- Closes the gap between a centrifuge's bowl and its motor, so that condensate and spilt sample stay out of the drive.
- Datum: top of the bowl's floor, on the spindle axis.
- Bowl: 200 mm hole in 1 mm sheet. Foam beneath it has a 208 mm hole.
- Motor neck: 80 mm diameter, top at +27. The motor stands on rubber dampers and shakes as it runs up.
- For service the motor comes out upward through the hole, so the boot must come off from above.
- Rotor buckets above: keep below +27 out to radius 75, and below +14 beyond radius 100.
- At full speed the turning air sucks upward with an estimated 3.4 kPa.
- -11 to 40 °C, mostly about 4 °C, and wet; wiped with 70% ethanol.
- One per machine, 3,000 a year.

Suction is the main load: 3.4 kPa on the ring between neck and hole gives about 90 N upward (3,400 × π × (0.1² − 0.04²)). A plain rubber lip could fold and pull out.

The outer edge is therefore a bead 6 mm wide and 12 mm deep, hanging inside the hole. A barb on it reaches 3 mm under the bowl's sheet once the hole has squeezed the bead in by 0.4 mm all round, and the bead's stiffness keeps the barb from folding inward. A flange 2.5 mm thick lies on the floor above. The hold is to be tested at speed.

From the bead a cone, also 2.5 mm thick, rises to a narrow flat ring round the neck. It is thin enough to follow the motor on its dampers, and its slope sends water outward to the bowl's floor. The sleeve on the neck stands 7 mm above this ring, room for a 5 mm hose clamp.

It is moulded in EPDM, which bears ethanol and stays flexible in the cold, so it can be pushed in and pulled out by hand.

The model, in CadQuery:

```python
"""Motor boot. Heights are from the bench; the brief's datum, the top of the bowl's floor, is at BOWL_Z."""

import cadquery as cq

BOWL_T = 1
BOWL_Z = 112
BOWL_HOLE_R = 100
SEAL_GRIP = 0.4
NECK_R = 40
NECK_Z = 139
BOOT_BEAD_W, BOOT_BEAD_H, BOOT_BARB = 6, 12, 3


def turned(*corners):
    """A solid of revolution about z through corners (r, z)."""
    return cq.Workplane("XZ").polyline(corners).close().revolve(360, (0, 0, 0), (0, 1, 0))


r, z = BOWL_HOLE_R + SEAL_GRIP, BOWL_Z
bead, foot, barb = r - BOOT_BEAD_W, z - BOOT_BEAD_H, r + BOOT_BARB
groove = [(bead, foot), (r - 1, foot), (barb, z - 3), (barb, z - BOWL_T), (r, z - BOWL_T), (r, z)]

result = turned((NECK_R, 129.5), (57, 129.5), (bead, z + 1.5), *groove, (r + 9, z), (r + 9, z + 2.5),
                (r - 2, z + 2.5), (57.5, 132), (NECK_R + 2.5, 132), (NECK_R + 2.5, NECK_Z), (NECK_R, NECK_Z))
```
